This piece covers the outlet of a 120 mm square fan in a household cooling stand and must let air through while stopping an 8 mm rod. It lies on the fan's flat face and is held by four 5 mm screws on a 105 mm square, with 90° heads 7 mm across that must stay below the outer surface; in place of any of these screws the owner may fit a foot on a flat 15 mm washer. A device may press on it with up to 30 N, the fan's struts lie flush with the mating face, and we need 200,000 a year.

Open area and finger safety pull against each other, so thin, closely spaced ribs are the answer. I mould the guard in PBT-GF30, 3.5 mm thick, in a tool that opens straight.

Six rings at 6.6 mm pitch leave 5.0 mm between them. The widest opening, at the corners outside the last ring, is 6.9 mm, so the 8 mm rod stays out. Eight pairs of spokes tie the rings to a 31 mm centre disc and the border.

The ribs are 1.6 mm at their widest line, 2.7 mm above the fan, and narrow from there both ways, so they leave both mould halves. They start 0.6 mm above the mating face, clear of the struts.

The countersinks are 10 mm across, which sinks a 7 mm head 1.2 mm below the surface. A 15 mm washer still spans them.

The part in CadQuery (millimetres):

```python
"""Front guard."""

import cadquery as cq

SIDE = 120
HOLE_PITCH = 105
DRAFT = 1
GUARD_T, GUARD_CORNER, GUARD_EDGE = 3.5, 2, 0.5
OPENING_R, OPENING_FLATS, TIE_W = 63, 113.4, 9
DISC_D, RINGS, RING_R, RING_PITCH = 31, 6, 22.3, 6.6
SPOKE_PAIRS, SPOKE_PITCH = 8, 6
RIB_W, RIB_BACK_W, RIB_Z, RIB_WAIST = 1.6, 1.35, 0.6, 2.7  # the ribs are widest at RIB_WAIST
RECESS_D, CLEAR_D = 10, 5.2
CORNERS = [(x * HOLE_PITCH / 2, y * HOLE_PITCH / 2) for x in (-1, 1) for y in (-1, 1)]


def rib_section(workplane, x, top):
    """A guard rib: drafted flanks under a round crown."""
    return (
        workplane.moveTo(x - RIB_W / 2, RIB_WAIST)
        .lineTo(x - RIB_BACK_W / 2, RIB_Z)
        .lineTo(x + RIB_BACK_W / 2, RIB_Z)
        .lineTo(x + RIB_W / 2, RIB_WAIST)
        .threePointArc((x, top), (x - RIB_W / 2, RIB_WAIST))
        .close()
    )


def grille():
    """Centre disc, rings and paired spokes of one guard opening."""
    root = DISC_D / 2 - 2
    spokes = cq.Workplane("XY")
    for k in range(SPOKE_PAIRS):
        pair = cq.Workplane("YZ").workplane(offset=root)
        for x in (-SPOKE_PITCH / 2, SPOKE_PITCH / 2):
            pair = rib_section(pair, x, GUARD_T - 0.1)
        pair = pair.extrude((OPENING_R if k % 2 else OPENING_FLATS / 2) + 1 - root)
        spokes = spokes.add(pair.rotate((0, 0, 0), (0, 0, 1), k * 360 / SPOKE_PAIRS))

    grid = cq.Workplane("XZ")
    for k in range(RINGS):
        grid = rib_section(grid, RING_R + k * RING_PITCH, GUARD_T - 0.2)
    grid = (
        grid.polyline([
            (0, RIB_Z - 0.1), (DISC_D / 2 - 0.1, RIB_Z - 0.1), (DISC_D / 2, RIB_WAIST), (DISC_D / 2, GUARD_T - 0.3),
            (DISC_D / 2 - 0.3, GUARD_T), (0, GUARD_T),
        ])
        .close()
        .revolve(360, (0, 0, 0), (0, 1, 0))
    )
    # ties from the outer ring to the border
    ties = (
        cq.Workplane("XY")
        .polarArray(OPENING_FLATS / 2, 0, 360, 4)
        .box(2.8, TIE_W, GUARD_T - 0.15, centered=(True, True, False))
    )
    return grid.union(ties).union(spokes, clean=False)


outline = cq.Sketch().rect(SIDE, SIDE).vertices().fillet(GUARD_CORNER)
opening = (
    cq.Sketch()
    .circle(OPENING_R)
    .rect(OPENING_FLATS, OPENING_FLATS, mode="i")
    .vertices()
    .fillet(GUARD_CORNER)
)

plate = (
    cq.Workplane("XY")
    .placeSketch(outline)
    .extrude(GUARD_T, taper=DRAFT)
    .rotate((0, 0, GUARD_T / 2), (1, 0, GUARD_T / 2), 180)  # the wide side is the front
    .cut(cq.Workplane("XY").placeSketch(opening).extrude(GUARD_T, taper=DRAFT))
)
plate = plate.faces(">Z").edges().fillet(GUARD_EDGE)
plate = (
    plate.faces(">Z")
    .workplane(origin=(0, 0, GUARD_T))
    .pushPoints(CORNERS)
    .cskHole(CLEAR_D, RECESS_D, 90)
)

result = plate.union(grille(), clean=False)
```
